- Stiffens the flat middle of a sheet-steel lid on an indoor robot, from below. Two per lid, 400 a year.
- The lid is 1.5 mm thick and flat over a width of 404 mm, between two bends. The ribs lie across it, 130 mm to each side of its middle.
- Someone may press on the lid with 100 N.
- Cables run under the lid, up to 20 mm below its underside. When the lid is slid off, it passes over them.
- The joint must not show on the painted upper face, and the lid is coated with its ribs in place.

With 20 mm of room, depth is what I can least waste, so the rib is a hat section 18 mm deep, folded from 1.5 mm steel like the lid. Its open side is up, and the lid closes it to a box.

Two lips, each with about 14 mm of flat, lie against the lid. That is enough for spot welds, where screws would show. With a broad, flat electrode on the lid's upper face they leave only a faint mark there. Paint alone doesn't hide it, so each mark is sanded flat before the lid is coated.

By itself the section has about 6,900 mm⁴. Across 404 mm, 100 N in the middle bends it by 0.1 mm, at 14 MPa. A flat strip as wide has 17 mm⁴.

It is 380 mm long and so ends 12 mm before each of the lid's bends, clear of their radii. Four bends in a laser-cut strip make it, the lips first.

The part in CadQuery (millimetres):

```python
"""Deck rib."""

import cadquery as cq

SHEET, BEND = 1.5, 1.5  # sheet steel and its inner bend radius
RIB_L = 380
RIB_W = 30
RIB_H = 18
RIB_LIP = 16

outer = RIB_W / 2
inner = outer - SHEET
end = (RIB_W - SHEET) / 2 + RIB_LIP


def at_bend(edge):
    """Whether an edge lies at a bend, not at the free end of a lip."""
    return abs(edge.Center().x) < outer + SHEET / 2


rib = (
    cq.Workplane("XZ")
    .polyline(
        [
            (-end, 0),
            (-inner, 0),
            (-inner, SHEET - RIB_H),
            (inner, SHEET - RIB_H),
            (inner, 0),
            (end, 0),
            (end, -SHEET),
            (outer, -SHEET),
            (outer, -RIB_H),
            (-outer, -RIB_H),
            (-outer, -SHEET),
            (-end, -SHEET),
        ]
    )
    .close()
    .extrude(RIB_L / 2, both=True)
)

# insides of the bends, then their outsides
rib = rib.edges("|Y").filter(at_bend).edges("not (>Z or <Z)").fillet(BEND)
rib = rib.edges("|Y").filter(at_bend).edges(">Z or <Z").fillet(BEND + SHEET)

result = rib
```
